Keep weed and stones off a bait boat's propeller and rudder. x runs from the stern, y from the centreline, z up from the keel's underside, which is also the lowest point allowed.

- Four posts under the hull, at x = 76 and 220, y = ±70, each with an M3 thread from below. They are cut to suit your top face.
- Propeller: 50 in diameter, round x = 99, lowest tip at z = 5.
- Rudder: x = 38 to 74, lowest edge at z = 6.2, swinging 40 degrees each way about x = 64.
- A fin on the centreline, forward from x = 119, lower edge at z = 2.5. It may back you up.
- The keel begins at x = 270.

Aground on a stone, the boat puts 76 N upward at x = 76, y = 0. Water must flow freely. Fresh water, gravel. 120 a year.

Only 2.5 mm is free under the fin, so the guard is a flat grille from 2 mm sheet. Brass C260 resists water, and laser cutting makes the whole pattern at once. Paint covers it.

Seven bars, 4 wide on a 15 pitch, run along the flow and leave gaps of 11. The bow is swept back from x = 260 to the forward posts, so weed slides outward.

The stone's load falls on a crossbeam 20 wide between the aft posts. As a free beam it sees 76 x 140/4 = 2,660 N mm over 13.3 mm³, or 200 MPa, so the sheet must be half-hard. It gives about 3 mm, while the rudder has 4.2. The fin stops the middle bar after 0.5, but only from x = 119 forward. Under the propeller, on a straight line from fin to beam, the bar rises 0.5 + 2.5 x 20/43, or about 1.7, and 3 is free.

Screw heads would scrape on gravel, so the four holes are countersunk. The guard measures 230 x 160 overall.

CAD program (build123d, mm):

```python
"""Guard."""

from build123d import *

SIDES = (1, -1)  # port, starboard
M3_CLEAR = 3.4
GUARD_T, GUARD_BAR, GUARD_PITCH, GUARD_BARS, GUARD_TIES, GUARD_NOSE, GUARD_BEAM, GUARD_BOW = 2, 4, 15, 7, (38, 155), 260, 20, 12
GUARD_FEET_X = (76, 220)
GUARD_FEET_Y = 70
SUNK_HEAD_D = 6.72
DOWN = (0, 0, -1)
GUARD_FEET = [(x, side * GUARD_FEET_Y) for side in SIDES for x in GUARD_FEET_X]


def guard_outline():
    """Bars along the flow, a beam between the aft posts, and a swept bow that sheds weed."""
    half, sweep = GUARD_PITCH * (GUARD_BARS - 1) / 2, (GUARD_NOSE - GUARD_FEET_X[1]) / GUARD_FEET_Y
    members = [((GUARD_TIES[0], y), (GUARD_NOSE - sweep * abs(y), y), GUARD_BAR) for y in [GUARD_PITCH * k - half for k in range(GUARD_BARS)]]
    members += [((x, -half), (x, half), GUARD_BAR) for x in GUARD_TIES]
    members += [((GUARD_FEET_X[0], -GUARD_FEET_Y), (GUARD_FEET_X[0], GUARD_FEET_Y), GUARD_BEAM)]
    members += [((GUARD_NOSE, 0), (GUARD_FEET_X[1], side * GUARD_FEET_Y), GUARD_BOW) for side in SIDES]
    with BuildSketch() as grille:
        for start, end, width in members:
            SlotCenterPoint((Vector(start) + Vector(end)) / 2, end, width)
    return grille.sketch


grille = guard_outline()
with BuildPart() as guard:
    extrude(grille, amount=GUARD_T)
    with Locations(*[Plane((x, y, 0), z_dir=DOWN) for x, y in GUARD_FEET]):
        CounterSinkHole(M3_CLEAR / 2, SUNK_HEAD_D / 2, counter_sink_angle=90)

result = guard.part
```
